A sliding leg runs on a profile rail along the inner face of a welded girder. The girder's 4 mm web isn't flat after welding, so the rail needs a true base.

- Each piece supports 480 mm of the rail; another piece continues the line at one end, and the rail stops at the other.
- Rail: 34 mm wide, its sides straight for the first 9 mm above its base. The base must lie 4 mm from the web's face.
- M8 screws come through the web into the rail's base at 80 mm pitch, on the rail's middle line, the first ones 40 mm either side of this piece's middle.
- The ball block's underside runs 7.5 mm above the rail's base.
- One block, 80 mm long, pushes the rail sideways with 16 kN. The screws' friction mustn't be relied on for this.
- Eight a year, in a dry place above a wash tank.

The side load decides the shape: the rail must sit in a groove, not on a flat. I make the groove 6 mm deep in a 10 mm plate. That leaves the 4 mm floor that sets the rail's distance, and 1.5 mm of air under the block. With a 0.5 mm chamfer the flank bears over 5.5 mm. A block that stands over the gap between two pieces has only 70 mm of flank beside it, so 16 kN presses with 42 MPa.

The plate is 46 mm wide, which leaves walls of 6 mm beside the 34.05 mm groove. Their root sees about 105 MPa in bending there, and S355 carries that easily. At 470 mm long it stops 10 mm short of the next piece. Six 9 mm holes pass the rail screws.

The blank is laser-cut 2 mm too thick and welded to the web. Only then is it faced, grooved and drilled, in line with its neighbours, because any weld made later would bend the groove.

The model, in CadQuery:

```python
"""Rail bed, the end piece of its line.

The middle piece also has ears, which seat the cross tubes between two girders; this one has none.
"""

import cadquery as cq

CLEAR = {4: 4.5, 5: 5.5, 6: 6.6, 8: 9, 10: 11, 12: 13.5}  # clearance holes
RAIL_W = 34
RAIL_PITCH = 80
RAIL_SCREWS = [RAIL_PITCH * (k - 8.5) for k in range(18)]
BED_L = 470
BED_W = 46
BED_T = 10
GROOVE_W, GROOVE_DEPTH, GROOVE_CHAMFER = RAIL_W + 0.05, 6, 0.5  # the flanks take the rail's side load
BED_HOLES = [(y, 0) for y in RAIL_SCREWS if abs(y) < BED_L / 2]

bed = (
    cq.Workplane("XY")
    .box(BED_L, BED_W, BED_T, centered=(True, True, False))
    .faces(">Z")
    .workplane()
    .rect(BED_L, GROOVE_W)
    .cutBlind(-GROOVE_DEPTH)
    .edges("|X")
    .edges(cq.selectors.BoxSelector((-1, -GROOVE_W / 2 - 1, BED_T - 1), (1, GROOVE_W / 2 + 1, BED_T + 1)))
    .chamfer(GROOVE_CHAMFER)
    .faces("<Z")
    .workplane()
    .pushPoints(BED_HOLES)
    .hole(CLEAR[8])
)

result = bed
```
